This housing joins a welding robot's lower arm to its rotating forearm and holds both drives. Datum: J3 axis (y, left); x forward, z up; mm.

- J3 reducer on y 72: spigot Ø124 x 18, sixteen M6 on Ø135. Its motor on y 26, facing right: pilot Ø95, four M8 on Ø115.
- J4 axis at z 130. Reducer on x 162: pilot Ø62, eight M4 on Ø76. Seal Ø120 x 7 at x 180.
- J4 motor plate, 94 square, on x 92 facing rear, at y -134.7; belt at x 108 to 117.
- Stop pin Ø25, 40 deep, at x 66, z 70 on the left.
- Conduit M32 x 1.5 from the left at x 85, z 145.
- Feeder, 6 kg, on z 200: five M8.
- Covers on the rear, the hand hole and the belt, and a hood over the J4 motor, each on four M4. That motor's leads pass the right wall at x -62, z 120, in a Ø22 hole.
- Cable plugs inside, reached by hand.
- Peak torque 412 N m (J3), 98 N m (J4). IP54.
- 400 a year.

Two drives at right angles, a belt and a cable room call for a hollow box, and at 400 a year that means a sand casting. A356 keeps the swinging weight down. It is cast on its side, with draft to both sides of a parting through y 0. Under the box, beside the J3 hub, the mould's right half reaches past that parting to y 23. With the box's own draft, the underside there would lean 0.6 mm the wrong way and tear the sand. A strip under it therefore leans the other way, with 0.5 mm more metal at y 0 and 1.7 mm more at y 23.

The J3 hub hangs below the box, so its motor passes underneath. The box is 140 mm wide with walls of roughly 9 to 14 mm. A wing on the right carries the J4 motor plate, and a tunnel through it takes the belt.

J4's reducer is screwed on from inside, through a 13 mm wall. The rear is therefore open for 104 x 104 mm, and a straight driver reaches all eight screws. A 110 x 70 hand hole on the left gives access to the plugs. The stop pin has its own boss, with metal left behind the socket. Every seat's face gets about 3 mm of stock and is milled, from five sides in all. The J3 hub is cast solid, so its reducer's bore, Ø124 and 22 deep, is cut from full metal.

CAD program (FreeCAD, mm):

```python
"""Elbow."""

import math
import FreeCAD as App
import Part
from FreeCAD import Vector

UP = Vector(0, 0, 1)
FRONT = Vector(1, 0, 0)
REAR = Vector(-1, 0, 0)
LEFT = Vector(0, 1, 0)
RIGHT = Vector(0, -1, 0)
XZ = App.Placement(Vector(0, 0, 0), App.Rotation(Vector(1, 0, 0), 90))

PITCH = {4: 0.7, 5: 0.8, 6: 1, 8: 1.25}
M4_CLEAR = 4.5


def facing(x, y, z, way):
    """The face at a point that looks this way."""
    x_dir = LEFT if way.x else FRONT
    return App.Placement(Vector(x, y, z), App.Rotation(x_dir, way.cross(x_dir), way, "ZXY"))


def circle_of(count, pcd, start=0):
    turns = [math.radians(start + 360 * k / count) for k in range(count)]
    return [(pcd / 2 * math.cos(t), pcd / 2 * math.sin(t)) for t in turns]


def corners(across, along):
    return [(u * across / 2, v * along / 2) for u, v in ((1, 1), (-1, 1), (-1, -1), (1, -1))]


def polar(radius, angle):
    """x and z of a point at an angle forward of upright."""
    return radius * math.sin(math.radians(angle)), radius * math.cos(math.radians(angle))


def polygon(points):
    return Part.makePolygon([*points, points[0]])


def turned(*profile):
    """A solid of revolution about z, from (radius, z) corners."""
    face = Part.Face(polygon([Vector(r, 0, z) for r, z in profile]))
    return face.revolve(Vector(0, 0, 0), Vector(0, 0, 1), 360)


def arcs_outline(*arcs):
    """A closed outline of arcs (u, v, radius, start angle, end angle), with straight lines between them."""
    runs = []
    for u, v, radius, start, end in arcs:
        turns = [math.radians(a) for a in (start, (start + end) / 2, end)]
        runs.append([Vector(u + radius * math.cos(t), v + radius * math.sin(t), 0) for t in turns])
    edges = []
    for run, following in zip(runs, runs[1:] + runs[:1]):
        edges.append(Part.Arc(*run).toShape())
        if (following[0] - run[2]).Length > 1e-6:
            edges.append(Part.LineSegment(run[2], following[0]).toShape())
    return Part.Wire(edges)


def oblong(u0, u1, v0, v1, radius=0):
    if not radius:
        return polygon([Vector(u0, v0, 0), Vector(u1, v0, 0), Vector(u1, v1, 0), Vector(u0, v1, 0)])
    return arcs_outline((u1 - radius, v0 + radius, radius, 270, 360), (u1 - radius, v1 - radius, radius, 0, 90),
                        (u0 + radius, v1 - radius, radius, 90, 180), (u0 + radius, v0 + radius, radius, 180, 270))


def prism(face, outline, height):
    """An outline raised from a face (sunk, if the height is negative)."""
    return Part.Face(outline).extrude(Vector(0, 0, height)).transformed(face.toMatrix())


def round_off(solid, z, radius):
    """Rounds the edges of the end at z."""
    return solid.makeFillet(radius, [e for e in solid.Edges if abs(e.CenterOfMass.z - z) < 0.01])


def seat(face, d, depth, lead=0.5):
    """A round recess, sunk from a face, with a lead-in."""
    mouth = [(d / 2, -lead), (d / 2 + lead, 0)] if lead else [(d / 2, 0)]
    return turned((0, 0), (0, -depth), (d / 2, -depth), *mouth).transformed(face.toMatrix())


def holes(face, points, d, depth, through=False):
    """Like holes in one face. The blind ones are tapped."""
    wall = [(d / 2, 0), (d / 2, -depth)]
    if through:
        wall.append((0, -depth))
    else:
        core = round((d - PITCH[d]) * 10 + 0.01) / 10
        drilled = depth + 2.5 * PITCH[d]
        wall += [(core / 2, -depth), (core / 2, -drilled), (0, -drilled - core / 2 * math.tan(math.radians(20)))]
    tool = turned((0, 0), *wall)
    return [tool.translated(Vector(u, v, 0)).transformed(face.toMatrix()) for u, v in points]


ELBOW_Z = 130
J3_TRAVEL = (-170, 83)
STOCK, DRAFT = 3, 1.5  # on the castings' machined faces; degrees
MARK_W, MARK_DEPTH, MARK_SUNK = 4, 5, 2.5  # a joint is at zero when a gauge blade lies in the notches of both its links


def zero_mark(face, rim_r, angle=0):
    """A notch in the rim of a face."""
    start, end = [circle_of(1, 2 * r, angle)[0] for r in (rim_r - MARK_SUNK + MARK_W / 2, rim_r + MARK_W)]
    outline = arcs_outline((*end, MARK_W / 2, angle - 90, angle + 90), (*start, MARK_W / 2, angle + 90, angle + 270))
    return prism(face, outline, -MARK_DEPTH)


class Motor:
    """AC servo with brake and encoder; its flange face is z = 0, and the shaft points up."""

    def __init__(self, pilot_d, pilot, pcd, screw):
        self.pilot_d = pilot_d
        self.pilot = pilot
        self.pcd = pcd
        self.screw = screw


J3_MOTOR = Motor(95, 3, 115, 8)


class Cycloid:
    """Two-stage cycloidal reducer; its case's mounting face is z = 0, the output is up and the motor below."""

    def __init__(self, body_d, spigot, pcd, screw, motor, seal_d):
        self.body_d = body_d
        self.spigot = spigot
        self.pcd = pcd
        self.screw = screw
        self.motor = motor  # from the mounting face to the motor's flange
        self.seal_d = seal_d


SIZE_20 = Cycloid(124, 18, 135, 6, 46, 47)
CASE_SCREWS = 16
GREASE_ROOM = 4
SEAL_T = 7


def case_seats(face, gear):
    """The room for a reducer's spigot, and the way for its input gear."""
    return [seat(face, gear.body_d, gear.spigot + GREASE_ROOM, 1), seat(face, gear.seal_d - 6, gear.motor, 0)]


def case_points(gear):
    return circle_of(CASE_SCREWS, gear.pcd, 180 / CASE_SCREWS)


def case_taps(face, gear):
    return holes(face, case_points(gear), gear.screw, 2 * gear.screw + 2)


def motor_seats(face, gear, motor):
    """The motor's pilot, and the lip seal behind it."""
    behind = face * App.Placement(Vector(0, 0, -motor.pilot - 1), App.Rotation())
    return [seat(face, motor.pilot_d, motor.pilot + 1), seat(behind, gear.seal_d, SEAL_T + 2)]


def motor_taps(face, motor):
    return holes(face, circle_of(4, motor.pcd, 45), motor.screw, 2 * motor.screw + 1)


def grease_inlet(face, gear):
    """Beside the motor. Grease passes from here through the discs and bearings to the middle of the carrier."""
    return holes(face, [((gear.body_d - 13) / 2, 0)], 6, gear.motor - gear.spigot - GREASE_ROOM, True)


J3_STOP_D, J3_STOP_SOCKET = 25, 40
CONDUIT_THREAD = 32
J3_PIN_R = 96
J3_Y = 72
J3_FACE = facing(0, J3_Y, 0, LEFT)
J3_MOTOR_FACE = facing(0, J3_Y - SIZE_20.motor, 0, RIGHT)
ELBOW_REAR, ELBOW_FRONT, ELBOW_TOP, ELBOW_HUB_R = -100, 180, 200, 75
ELBOW_ROWS = [(ELBOW_REAR - 6, 63, 204, -68, 68, 6), (-60, 62, 204, -70, 70, 6), (95, 62, 204, -70, 70, 6), (135, 62, 201, -69, 69, 3.5),
              (162, 64, 196, -66, 66, 2.2), (ELBOW_FRONT + 6, 66, 194, -64, 64, 2)]
ELBOW_ROOM_ROWS = [(ELBOW_REAR - 40, 80, 184, -52, 52, 4), (-88, 80, 184, -52, 52, 4), (-60, 73, 186, -58, 61, 4), (90, 73, 186, -58, 61, 4),
                   (125, 76, 186, -56, 58, 3), (147, 80, 180, -50, 50, 2.2)]
ELBOW_WEB, J3_BOSS_R, CONDUIT_BOSS = 182, 24, 26  # the height of the milled left side, and its bosses for the stop pin and the conduit
J3_PIN = polar(J3_PIN_R, -sum(J3_TRAVEL) / 2)
J3_SOCKET_FACE = facing(J3_PIN[0], J3_Y, J3_PIN[1], LEFT)
J3_SOCKET = seat(J3_SOCKET_FACE, J3_STOP_D, J3_STOP_SOCKET)
CONDUIT_X, CONDUIT_Z = 85, 145
ELBOW_CONDUIT = holes(facing(CONDUIT_X, J3_Y, CONDUIT_Z, LEFT), [(0, 0)], CONDUIT_THREAD, 17, True)
HATCH_FACE, HATCH, HATCH_DEPTH = facing(-8, J3_Y, 134, LEFT), (110, 70, 20), 20  # a hand hole before the plugs of the arm's harness
HATCH_TAPS = holes(HATCH_FACE, corners(112, 72), 4, 10)
J3_MOTOR_SEAT, WING_SEAT, BELT_SEAT = (61, 55), 58, 52  # how far each milled face runs
PUSH_HOLES = holes(J3_FACE, [p for p in case_points(SIZE_20) if abs(p[0]) > 64], 5, SIZE_20.motor + STOCK, True)  # they hold the casting on the mill
J4_BELT_SPAN = 134.7  # 400 mm belt on 20 and 32 teeth
WING_END, WING_H, WING_X = -190, 106, (92, 104)  # the J4 motor's flange
BELT_BOX_END, BELT_BOX_H, BELT_BOX_X = -180, 80, 138
BELT_WAY = (103, 129, 62, -164)  # from x, to x, height and end
WING_FACE = facing(WING_X[0], -J4_BELT_SPAN, ELBOW_Z, REAR)
WING_BORE = seat(WING_FACE, 54, 14, 0)
WING_TAPS = holes(WING_FACE, corners(76, 78), 5, 12)
BELT_FACE = facing(BELT_BOX_X, -131, ELBOW_Z, FRONT)
BELT_BORE = seat(BELT_FACE, 52, 12, 0)
BELT_TAPS = holes(BELT_FACE, corners(74, 50), 4, 11)
J4_X = 162  # seat of the J4 reducer
J4_FACE = facing(J4_X, 0, ELBOW_Z, FRONT)
FRONT_FACE = facing(ELBOW_FRONT, 0, ELBOW_Z, FRONT)
J4_SEATS = [seat(FRONT_FACE, 114, ELBOW_FRONT - J4_X), seat(J4_FACE, 62, 18)]
J4_SEAL_SEAT = seat(FRONT_FACE, 120, SEAL_T)
J4_WALL = 13  # the reducer's screws go in from inside the elbow, through this wall
J4_HOLES = holes(J4_FACE, circle_of(8, 76, 22.5), M4_CLEAR, J4_WALL, True)
J4_SCREW_SEAT = seat(facing(J4_X - J4_WALL - 5, 0, ELBOW_Z, REAR), 87, 5, 0)
ELBOW_MARKS = [zero_mark(J3_FACE, ELBOW_HUB_R - 1), zero_mark(FRONT_FACE, 64.5, 90)]
REAR_FACE = facing(ELBOW_REAR, 0, 132, REAR)
REAR_TAPS = holes(REAR_FACE, corners(102, 102), 4, 9)
TOP_FACE = facing(0, 0, ELBOW_TOP, UP)
TOP_TAPS = holes(TOP_FACE, [(92, 0), (20, 28), (20, -28), (-70, 28), (-70, -28)], 8, 18, True)
HOOD_FACE = facing(WING_X[0] + 6.5, WING_END, ELBOW_Z, RIGHT)
HOOD_TAPS = holes(HOOD_FACE, [(0, 30), (0, -30)], 4, 10)
HOOD_REAR_TAPS = holes(REAR_FACE, [(-60, 25), (-60, -25)], 4, 9)
LEAD_HOLE = holes(facing(-62, -72, ELBOW_Z - 10, RIGHT), [(0, 0)], 22, 20, True)  # for the J4 motor's leads


def parted(u0, u1, v0, v1, radius, y, edge=0, taper=DRAFT):
    """A rounded oblong in x and z, drawn with draft to the right of a parting at y = 0."""
    lean = -y * math.tan(math.radians(taper))
    far = oblong(u0 + lean, u1 - lean, v0 + lean, v1 - lean, radius - lean).translated(Vector(0, 0, -y))
    raised = Part.makeLoft([oblong(u0, u1, v0, v1, radius), far], True, True)
    if edge:
        raised = round_off(raised, -y, edge)
    return raised.transformed(XZ.toMatrix())


def stock_on(face, outline=None, height=4 * STOCK):
    """What is milled off a face of a casting, within an outline or all over."""
    return prism(face, outline or oblong(-900, 900, -900, 900), height)


def gable(face, stock, reach=140):
    """All that lies beyond a casting's stock on a face along the pull: a roof with its ridge on the parting."""
    eaves = stock - reach * math.tan(math.radians(DRAFT))
    roof = [(-reach, eaves), (0, stock), (reach, eaves), (reach, 30), (-reach, 30)]
    end = Part.Face(polygon([Vector(u, -reach, w) for u, w in roof]))
    return end.extrude(Vector(0, 2 * reach, 0)).transformed(face.toMatrix())


def spline(points, start, end):
    """A cubic spline through points at parameters 0, 1, 2..., with the given derivatives at its ends."""
    inner = points[1:-1]
    sweep = [(points[0] + start * (1 / 3), 0)]
    for i, point in enumerate(inner):
        before = 3 if i == 0 else 2
        after = 3 if i == len(inner) - 1 else 2
        rest, share = sweep[-1]
        pivot = 12 - before - after - before * share
        sweep.append(((point * 12 - rest * before) * (1 / pivot), after / pivot))
    poles = [points[-1], points[-1] - end * (1 / 3)]
    for rest, share in reversed(sweep):
        poles.append(rest - poles[-1] * share)
    poles.append(points[0])
    curve = Part.BSplineCurve()
    curve.buildFromPolesMultsKnots(poles[::-1], [4] + [1] * len(inner) + [4], [float(k) for k in range(len(points))], False, 3)
    return curve.toShape()


def section(x, y0, y1, z0, z1, n, slope):
    """The outline across x: y0 to y1 wide, z0 to z1 high. n: 2 an ellipse, 6 nearly square. Both halves lean in by slope."""
    y, half, mid, edges = (y0 + y1) / 2, (y1 - y0) / 2, (z0 + z1) / 2, []
    for high in (z1 - mid, z0 - mid):
        lean = min(slope * abs(high), 0.6 * half)
        turns = [k * math.pi / 400 for k in range(401)]
        rise = [abs(math.sin(t)) ** (2 / n) if 0 < k < 400 else 0 for k, t in enumerate(turns)]
        fine = [Vector(x, y + (half - lean * r) * math.copysign(abs(math.cos(t)) ** (2 / n), math.cos(t)), mid + high * r) for t, r in zip(turns, rise)]
        run = [0]
        for a, b in zip(fine, fine[1:]):
            run.append(run[-1] + (b - a).Length)
        points = [fine[0]]
        for k in range(1, 12):
            s = run[-1] * k / 12
            i = max(j for j, length in enumerate(run) if length <= s)
            points.append(fine[i] + (fine[i + 1] - fine[i]) * ((s - run[i]) / (run[i + 1] - run[i])))
        points.append(fine[-1])
        ways = [Vector(0, -lean, way * high).normalize() * (run[-1] / 12) for way in (1, -1)]
        edges.append(spline(points, *ways))
    return Part.Wire(edges)


def even(rows):
    """Rows at even steps, on curves that pass through the given ones and never overshoot them."""
    steps = [math.hypot(b[0] - a[0], max(abs(v - u) for u, v in zip(a[1:5], b[1:5]))) for a, b in zip(rows, rows[1:])]
    rates = [[(v - u) / h for u, v in zip(a, b)] for a, b, h in zip(rows, rows[1:], steps)]
    slopes = [rates[0], *([2 * p * q / (p + q) if p * q > 0 else 0 for p, q in zip(a, b)] for a, b in zip(rates, rates[1:])), rates[-1]]
    out, count = [], min(max(round(sum(steps) / 15), 20), 40)
    for i in range(count):
        s, k = i * sum(steps) / (count - 1), 0
        while k < len(steps) - 1 and s > steps[k]:
            s, k = s - steps[k], k + 1
        t, h = s / steps[k], steps[k]
        out.append([(1 + 2 * t) * (1 - t) ** 2 * a + t * (1 - t) ** 2 * h * p + t * t * (3 - 2 * t) * b + t * t * (t - 1) * h * q
                    for a, b, p, q in zip(rows[k], rows[k + 1], slopes[k], slopes[k + 1])])
    return out


def flowing(rows):
    """A smooth solid along x through rows (x, z0, z1, y0, y1, n), drafted from its middle plane."""
    wires = [section(*row, math.tan(math.radians(DRAFT))) for row in even(rows)]
    return Part.makeLoft(wires, True, False, False, 8).transformed(XZ.toMatrix())


J3_MOTOR_POCKET = oblong(-J3_MOTOR_SEAT[0], J3_MOTOR_SEAT[0], -90, J3_MOTOR_SEAT[1], 10.5)
HATCH_WAY = oblong(-HATCH[0] / 2, HATCH[0] / 2, -HATCH[1] / 2, HATCH[1] / 2, HATCH[2])


def elbow_hub_outline(more=0):
    """The hub with its web and bosses, grown all round by more."""
    corner, inner = 16, 6
    x, z = J3_PIN
    inner_x = ELBOW_HUB_R + inner
    reach = J3_BOSS_R + inner
    turn = math.degrees(math.acos((inner_x - x) / reach))
    rise = math.sqrt(reach ** 2 - (inner_x - x) ** 2)
    low, right = CONDUIT_Z - CONDUIT_BOSS, CONDUIT_X + CONDUIT_BOSS
    return arcs_outline((0, 0, ELBOW_HUB_R + more, 180, 360),
                        (inner_x, z - rise, inner - more, 180, 180 - turn),
                        (x, z, J3_BOSS_R + more, -turn, turn),
                        (inner_x, z + rise, inner - more, 180 + turn, 180),
                        (inner_x, low - inner, inner - more, 180, 90),
                        (right - corner, low + corner, corner + more, 270, 360),
                        (right - corner, ELBOW_WEB - corner, corner + more, 0, 90),
                        (-ELBOW_HUB_R + corner, ELBOW_WEB - corner, corner + more, 90, 180))


def elbow_skin():
    hub_y = J3_MOTOR_FACE.Base.y - STOCK
    skin = flowing(ELBOW_ROWS).cut([gable(REAR_FACE, 4), gable(FRONT_FACE, 4)])
    height = J3_Y + STOCK - hub_y
    far = elbow_hub_outline(-height * math.tan(math.radians(DRAFT))).translated(Vector(0, 0, -height))
    hub = Part.makeLoft([elbow_hub_outline(), far], True, True)
    skin = skin.fuse(hub.transformed(App.Placement(Vector(0, hub_y, 0), XZ.Rotation).toMatrix()))
    rear, front = -ELBOW_HUB_R - 1, J3_PIN[0] + J3_BOSS_R + 1
    strip = polygon([Vector(rear - 1, -1, 0), Vector(front + 1, -1, 0), Vector(front, hub_y + 1, 0), Vector(rear, hub_y + 1, 0)])
    under = App.Placement(Vector(0, 0, ELBOW_ROWS[1][1] - 0.5), App.Rotation(Vector(1, 0, 0), -DRAFT))
    skin = skin.fuse(prism(under, strip, 5))  # under the box the mould's right half reaches the hub, so the strip leans down toward it
    skin = skin.fuse(parted(WING_X[0] - 6, WING_X[1] + 5, ELBOW_Z - WING_H / 2 - 3, ELBOW_Z + WING_H / 2 + 3, 8, WING_END - STOCK, taper=1.1))
    skin = skin.fuse(parted(WING_X[0] + 4, BELT_BOX_X + 6, ELBOW_Z - BELT_BOX_H / 2 - 3, ELBOW_Z + BELT_BOX_H / 2 + 3, 10, BELT_BOX_END, 5, 1.1))
    return skin.removeSplitter()


def elbow_room():
    x0, x1, high, end = BELT_WAY
    depth = J3_STOP_SOCKET + 7
    boss = round_off(Part.makeCylinder(J3_BOSS_R - 2, depth, Vector(0, 0, -depth)), -depth, 5)
    room = flowing(ELBOW_ROOM_ROWS).cut(boss.transformed(J3_SOCKET_FACE.toMatrix()))
    room = room.fuse(prism(XZ, oblong(x0, x1, ELBOW_Z - high / 2, ELBOW_Z + high / 2, 6), -end))
    front = turned((0, -30), (28, -30), (28, STOCK), (54, STOCK), (54, 50), (0, 50))
    return room.fuse(front.transformed(J4_FACE.toMatrix())).removeSplitter()


elbow = elbow_skin().cut(elbow_room())
elbow = elbow.cut([stock_on(J3_FACE),
                   stock_on(J3_MOTOR_FACE, J3_MOTOR_POCKET, STOCK + 1),
                   stock_on(TOP_FACE),
                   stock_on(REAR_FACE),
                   stock_on(FRONT_FACE),
                   stock_on(HOOD_FACE),
                   stock_on(WING_FACE, oblong(-70, WING_SEAT, -70, 70)),
                   stock_on(BELT_FACE, oblong(-70, BELT_SEAT, -60, 60))])
elbow = elbow.cut([*case_seats(J3_FACE, SIZE_20), *motor_seats(J3_MOTOR_FACE, SIZE_20, J3_MOTOR), *J4_SEATS, WING_BORE, BELT_BORE])
elbow = elbow.cut([J3_SOCKET, J4_SEAL_SEAT, J4_SCREW_SEAT])
elbow = elbow.cut(prism(HATCH_FACE, HATCH_WAY, -HATCH_DEPTH))
elbow = elbow.cut(ELBOW_MARKS)
elbow = elbow.cut([*case_taps(J3_FACE, SIZE_20), *motor_taps(J3_MOTOR_FACE, J3_MOTOR), *grease_inlet(J3_MOTOR_FACE, SIZE_20), *ELBOW_CONDUIT])
elbow = elbow.cut([*J4_HOLES, *WING_TAPS, *BELT_TAPS, *REAR_TAPS, *TOP_TAPS, *HOOD_TAPS, *HOOD_REAR_TAPS, *HATCH_TAPS, *LEAD_HOLE, *PUSH_HOLES])

result = elbow.removeSplitter()
Part.show(result)
```
